Between a robot's tool flange and the top plate of its gripper we need a connecting piece that locates both. Datum is the flange face, at its centre.

The flange is 160 across, with an 80 H7 recess 8 deep and six M10 threads on a radius of 62.5, at 30° and every 60° from there. A 10 mm locating pin at 0° on the same radius stands 25 mm proud. It must also reach into the top plate without coming out below. That plate is aluminium, 12.7 thick, and has a 25 mm hole in its centre, a 10 mm hole for the pin and clearance holes in line with the threads.

Gripper and load weigh up to 150 kg, and every gram counts against that. The wrist turns them with up to 890 N·m about its axis and can hold them level, which bends the joint with about 320 N·m. 200 a year.

It is a disc with a spigot on each side, so I turn it from 6061-T6 and drill it in a jig. In aluminium it weighs about 0.9 kg; steel would be nearly three times that.

The upper spigot is 79.96 mm across and 5 mm high, and enters the 8 mm recess without touching its floor. The lower one, 24.96 mm and 8 mm long, centres the top plate.

The disc is 16 mm thick. Of the pin's 25 mm, 9 are then left for the 12.7 mm plate: a good hold, and nothing stands out below. A 10 mm reamed hole lets the pin through.

Six 11 mm holes pass long screws from the plate straight into the flange. The aluminium under their heads limits them to about 25 kN each. They then hold 6 × 25 × 0.12 × 0.0625 = 1.1 kN·m by friction, still over the 890 N·m, so the pin only sets the angle. The 158 mm diameter gives the joint nearly the flange's full width against bending.

The model, in build123d:

```python
"""Tool adapter."""

import math
from typing import NamedTuple
from build123d import *

class Drilling(NamedTuple):
    at: Location  # its mouth; z points out of the metal
    d: float
    depth: float
    kind: str = "drill"  # drill, tap, ream, sink for a flat floor, or relief for the drill's point
    through: bool = False
    pitch: float = 0  # of a thread that isn't coarse


class Seat(NamedTuple):
    at: Location
    d: float
    depth: float
    inner: float = 0  # the opening in its floor; d if it runs through


class Groove(NamedTuple):
    d: float  # at its floor
    land: float  # the diameter that it is cut into
    z: float
    width: float


class Channel(NamedTuple):  # a milled ring groove
    at: Location
    d: float
    inner: float
    depth: float
    sunk: float = 0  # how far inside a bore it lies; 0 if it is in a face


LEAD_IN = 0.6
PLAY = 0.04
CLEAR = {3: 3.4, 4: 4.5, 5: 5.5, 6: 6.6, 8: 9, 10: 11, 12: 13.5, 16: 17.5, 20: 22}  # ISO 273 medium
HEAD = {3: 5.5, 4: 7, 5: 8.5, 6: 10, 8: 13, 10: 16, 12: 18, 16: 24, 20: 30}  # ISO 4762
TOOL_BOLT_R = 62.5
TOOL_RECESS = 80
ADAPTER_THICK = 16
ADAPTER_PILOT = (25, 8)
ADAPTER_PROFILE = [(0, -ADAPTER_THICK - ADAPTER_PILOT[1]), (ADAPTER_PILOT[0] - PLAY, -ADAPTER_THICK - ADAPTER_PILOT[1], 1), (ADAPTER_PILOT[0] - PLAY, -ADAPTER_THICK),
                   (158, -ADAPTER_THICK, 1), (158, 0, 1), (TOOL_RECESS - PLAY, 0), (TOOL_RECESS - PLAY, 5, 1), (0, 5)]
X_OF = {"+X": (0, 1, 0), "-X": (0, -1, 0), "+Y": (-1, 0, 0), "-Y": (1, 0, 0), "+Z": (1, 0, 0), "-Z": (1, 0, 0)}


def toward(way, x=0, y=0, z=0):
    """A place whose z points that way; on an upright face its y points up."""
    normal = [int(way[0] + "1") * (way[1] == axis) for axis in "XYZ"]
    return Plane((x, y, z), X_OF[way], normal).location


def up(z):
    return Pos(0, 0, z)


def around(at, radius, angles):
    return [at * Rot(0, 0, angle) * Pos(radius, 0, 0) for angle in angles]


def circle_of(at, radius, count, first=None):
    return around(at, radius, [(180 / count if first is None else first) + k * 360 / count for k in range(count)])


def lifted(places, z):
    return [place * up(z) for place in places]


def outline(points, plane=Plane.XY):
    """A face through corners (x, y) or (x, y, radius)."""
    marks = [Vector(p[0], p[1]) for p in points]
    turns = []
    for k, point in enumerate(points):
        here, radius = marks[k], point[2] if len(point) > 2 else 0
        a, b = (marks[k - 1] - here).normalized(), (marks[(k + 1) % len(marks)] - here).normalized()
        half = math.radians(a.get_angle(b)) / 2
        reach = radius / math.tan(half)
        turns.append((here + a * reach, here + (a + b).normalized() * (radius / math.sin(half) - radius), here + b * reach) if radius else (here,))
    return joined(turns, plane)


def joined(turns, plane):
    edges = []
    for turn, following in zip(turns, turns[1:] + turns[:1]):
        if len(turn) == 3:
            edges.append(Edge.make_three_point_arc(*turn))
        if (following[0] - turn[-1]).length > 1e-6:
            edges.append(Edge.make_line(turn[-1], following[0]))
    return plane.location * Face(Wire(edges))


def oblong(width, height, radius=0, x=0, y=0):
    return [(x + a * width / 2, y + b * height / 2, radius) for a, b in ((-1, -1), (1, -1), (1, 1), (-1, 1))]


def chamfered(profile):
    """The corners (diameter, z) of a turned profile; a third number breaks that corner."""
    out = []
    for k, (d, z, *edge) in enumerate(profile):
        for other in (profile[k - 1], profile[(k + 1) % len(profile)]) if edge else ():
            step = Vector((other[0] - d) / 2, other[1] - z).normalized() * edge[0]
            out.append((round(d + 2 * step.X, 4), round(z + step.Y, 4)))
        if not edge:
            out.append((d, z))
    return out


def half_section(profile):
    return outline([(d / 2, z) for d, z in chamfered(profile)], Plane.XZ)


def ring_profile(bore, d, z0, z1, edge=0):
    return [(x, z, edge) if edge and x else (x, z) for x, z in ((bore, z0), (d, z0), (d, z1), (bore, z1))]


def round_body(profile, at=Location()):
    return at * Solid.revolve(half_section(profile), 360, Axis.Z)


def rod(d, z0, z1, at=Location()):
    return at * Solid.make_cylinder(d / 2, z1 - z0, Plane.XY.offset(z0))


def prism(points, z0, z1, at=Location()):
    return at * Solid.extrude(outline(points, Plane.XY.offset(z0)), (0, 0, z1 - z0))


def cut(*tools):
    add(list(tools), mode=Mode.SUBTRACT)


def drilled(places, d, depth, kind="drill", through=True):
    return [Drilling(at, d, depth, kind, through) for at in places]


def bolted(places, d, grip, sink=0):
    """Clearance holes under the screw heads at these places; sink: how deep a head lies in its counterbore."""
    return drilled(lifted(places, sink), HEAD[d] + (1 if d < 10 else 2), sink, "sink", False) * bool(sink) + drilled(places, CLEAR[d], grip)


def machine(features):
    """Cuts seats, grooves and holes into the piece in hand."""
    for f in features:
        if isinstance(f, Seat):
            cut(round_body([(0, -f.depth), (f.d, -f.depth), (f.d, -LEAD_IN), (f.d + 2 * LEAD_IN, 0), (0, 0)], f.at))
        elif isinstance(f, Drilling) and f.kind == "relief":
            cut(round_body([(0, -f.depth - 0.3 * f.d), (f.d, -f.depth), (f.d, 0), (0, 0)], f.at))
        elif isinstance(f, Channel):
            cut(round_body(ring_profile(f.inner, f.d, -f.sunk - f.depth, -f.sunk), f.at))
        elif isinstance(f, Groove):
            cut(round_body(ring_profile(*sorted((f.d, f.land)), f.z, f.z + f.width)))
    for kind in ("sink", "drill", "tap", "ream"):
        if holes := [rod(f.d, -f.depth - f.through / 2, 0, f.at) for f in features if isinstance(f, Drilling) and f.kind == kind]:
            cut(*holes)


def toothed(gear):
    """The face of a spur gear, 20 degree involute, with a tooth on +x."""
    pitch_r, angle = gear.module * gear.teeth / 2, math.radians(20)
    base_r, root_r, tip_r = pitch_r * math.cos(angle), pitch_r - 1.25 * gear.module, pitch_r + gear.module
    start = max(base_r, root_r)

    def flank(radius, tooth, sign):
        roll = math.acos(min(base_r / radius, 1))
        half = (math.pi / 2 - gear.play / gear.module) / gear.teeth + math.tan(angle) - angle - math.tan(roll) + roll
        t = math.tau * tooth / gear.teeth + sign * half
        return Vector(radius * math.cos(t), radius * math.sin(t))

    turns = []
    for tooth in range(gear.teeth):
        for sign in (-1, 1):
            curve = [[flank(r, tooth, sign) for r in (start, (start + tip_r) / 2, tip_r)][::-sign]]
            turns += ([[flank(root_r, tooth, sign)]] * (start > root_r) + curve)[::-sign]
    return joined(turns, Plane.XY.offset(gear.z0))


def hob(gear):
    """Cuts the teeth into the blank in hand."""
    rim = rod(gear.module * (gear.teeth + 4), gear.z0, gear.z1)
    cut(rim - Solid.extrude(toothed(gear), (0, 0, gear.z1 - gear.z0)))


def key_place(key):
    """The floor of a key's seat, on the +x side of its shaft."""
    return toward("+X", key.shaft / 2 - key.width / 2, 0, key.z)


def key_body(key, at=Location()):
    return prism(oblong(key.width, key.length, key.width / 2), 0, key.height, at)


TOOL_DOWEL = Pos(TOOL_BOLT_R, 0, 0)
ADAPTER_HOLES = bolted(circle_of(Location(), TOOL_BOLT_R, 6), 10, ADAPTER_THICK) + drilled([TOOL_DOWEL], 10, ADAPTER_THICK, "ream")
profile = ADAPTER_PROFILE
features = ADAPTER_HOLES
gear = None
key = None

with BuildPart() as piece:
    revolve(half_section(profile), Axis.Z)
    machine(features)
    if gear:
        hob(gear)
    if key:
        cut(key_body(key, key_place(key)))

result = piece.part
```
